A spraying drone's body has a window 52 mm wide and 30 mm high in its flat front face, and this panel closes it and holds the forward camera. From the window's centre, two M3 threaded inserts lie 35 mm to each side. A sponge gasket, 61 x 39 mm outside, 4 mm wide and 1.5 mm thick, seals round the window and should be squeezed by about a third. The camera has a 14 mm barrel that stands 8 mm out of a housing 19 mm square, with a 7.6 mm lens nose 1.5 mm long in front; it looks straight ahead from the centre and is sealed in with silicone. The panel meets rain, sun and crop spray, is seen from the front, and carries no load beyond the gasket and a 12 g camera. 2,000 are needed a year.

This is a visible cover with a camera socket behind it, so I mould it in PC-ABS and paint it to match the body. The plate is 84 x 44 mm and 2.4 mm thick, with a 1 mm chamfer round its outer edge.

A groove 1 mm deep holds the gasket in place. It leaves 0.5 mm of the 1.5 mm sponge standing proud, so the panel can be screwed hard against the body and the squeeze still comes out at a third. The 3.4 mm screw holes lie outside the groove.

The camera sits in a boss 7 mm deep. Its bore tapers from 14.4 to 14.2 mm, which gives the core its draft and leaves a thin gap for silicone. The opening in front widens from 8 to 11 mm so that its edge stays out of the picture.

The part in CadQuery (millimetres):

```python
"""Front panel."""

import math
import cadquery as cq

Z = cq.Vector(0, 0, 1)
SIDES = (1, -1)
DRAFT = 1
SLOPE = math.tan(math.radians(DRAFT))
M3_CLEAR = 3.4
PANEL_W = 84
PANEL_H = 44
PANEL_T = 2.4
PANEL_SCREW_X = 35
PANEL_SEAL = (61, 39)
PANEL_SEAL_W = 4
PANEL_GROOVE = 1


def rod(start, way, length, d, d_end):
    return cq.Solid.makeCone(d / 2, d_end / 2, length, cq.Vector(start), way)


def boss(tip, way, length, d):
    """A drafted post, from its tip toward its root."""
    return rod(tip, way, length, d, d + 2 * length * SLOPE)


def plate(w, h, t, r):
    return cq.Workplane("XY").box(w, h, t, centered=(True, True, False)).edges("|Z").fillet(r)


def panel_frame(depth, play=0):
    w, h = PANEL_SEAL
    inset = 2 * (PANEL_SEAL_W + play)
    return plate(w + 2 * play, h + 2 * play, depth, 3).cut(plate(w - inset, h - inset, depth, 1))


result = (
    plate(PANEL_W, PANEL_H, PANEL_T, 4)
    .faces(">Z")
    .edges()
    .chamfer(1)
    .union(cq.Workplane(obj=boss((0, 0, -7), Z, 7, 17.4)))  # camera seat
    .cut(cq.Workplane(obj=rod((0, 0, 0), -Z, 7, 14.2, 14.4)))
    .cut(cq.Workplane(obj=rod((0, 0, 0), Z, PANEL_T, 8, 11)))
    .cut(panel_frame(PANEL_GROOVE, 0.1))
    .faces(">Z")
    .workplane(origin=(0, 0, 0))
    .pushPoints([(side * PANEL_SCREW_X, 0) for side in SIDES])
    .hole(M3_CLEAR)
)
```
